This link turns a crank's rotation into the rocking of a toy robot's arms. One end runs on the crank's peg, 6.5 mm off the crank's axis. The other runs on the peg of a rocker, 9.3 mm from the shoulder axis. Both pegs are acetal, 3 mm in diameter, and their centres must be held 26.13 mm apart.

The pegs point at each other from opposite sides. The faces of crank and rocker that carry them are 3.1 mm apart, and the link has to live in that gap. The rocker's hub, 8 mm across, crosses the same gap on the shoulder axis, and the link must pass it. Fixed ribs on both sides stop it from wandering off its pegs.

The crank turns at up to 43 rpm. The worst load is 47 N, push or pull, when both arms are held and their clutches slip: 0.30 N m on a lever of 6.44 mm. It gets a little grease at assembly and none later. We build 60,000 a year.

The link is acetal like its pegs, and that pair squeaks and wears if it runs dry. But the crank's peg rubs at only about 7 mm/s (π × 3 mm × 43 / 60 s), where a single greasing is the usual answer in toys, so the link needs no bushes. It must never go in without its grease. It is injection moulded in one flat piece that leaves a two-plate tool without slides.

It is 2.4 mm thick, which leaves 0.7 mm of play in the 3.1 mm gap. The holes are 3.2 mm, for 0.1 mm of clearance all round the pegs. The eyes are 6.2 mm across, so 1.5 mm of wall stands on each side of a hole. At 47 N that is 47 / (2 × 1.5 × 2.4) = 6.5 MPa.

In push the danger is buckling across the thin direction. The shank is 4 mm wide, and for 26 mm between the pegs it buckles at about 186 N, four times the load. So it can stay a plain bar with no ribs. It should not grow wider either: when the crank points at the shoulder axis, the link's centre line is 6.44 mm from that axis, and its edge passes the rocker's hub with only 6.44 − 4 − 2 = 0.44 mm to spare. Both ends and both faces are alike, and it fits whichever way it is picked up.

CAD program (CadQuery, mm):

```python
"""Connecting rod."""

import math
import cadquery as cq

SHOULDER_Z = 203
RUN = 0.1  # radial play of a moulded pivot
PEG_D = 3
MODULE = 0.6
PINION_TEETH = 9
WHEEL_TEETH = 36
STAGE = MODULE * (PINION_TEETH + WHEEL_TEETH) / 2
ARM_THROW = 6.5
ROCKER_R = 9.3
GEAR_BEARINGS = {"third": 82, "arm": 147.5, "second": 56, "first": 146, "motor": 164.5}  # direction of each axle from the one that it is set out from
LEG_CRANK_AT, THIRD_REACH = (0, 156), 14.6


def polar(radius, angle, about=(0, 0)):
    return about[0] + radius * math.cos(math.radians(angle)), about[1] + radius * math.sin(math.radians(angle))


THIRD_AT = polar(THIRD_REACH, GEAR_BEARINGS["third"], LEG_CRANK_AT)
ARM_CRANK_AT = polar(STAGE, GEAR_BEARINGS["arm"], THIRD_AT)
SHOULDER_AT = (0, SHOULDER_Z)
CRANK_REACH, CHORD = math.dist(ARM_CRANK_AT, SHOULDER_AT), math.sqrt(ROCKER_R ** 2 - ARM_THROW ** 2)
CONROD_L = math.sqrt(CRANK_REACH ** 2 - CHORD ** 2)
CONROD_T = 2.4

pivots = [(0, 0), (CONROD_L, 0)]

conrod = (
    cq.Workplane("XY")
    .box(CONROD_L, 4, CONROD_T, centered=(False, True, False))
    .pushPoints(pivots)
    .circle(3.1)
    .extrude(CONROD_T)
)
holes = cq.Workplane("XY").pushPoints(pivots).circle(PEG_D / 2 + RUN).extrude(CONROD_T)

result = conrod.cut(holes)
```
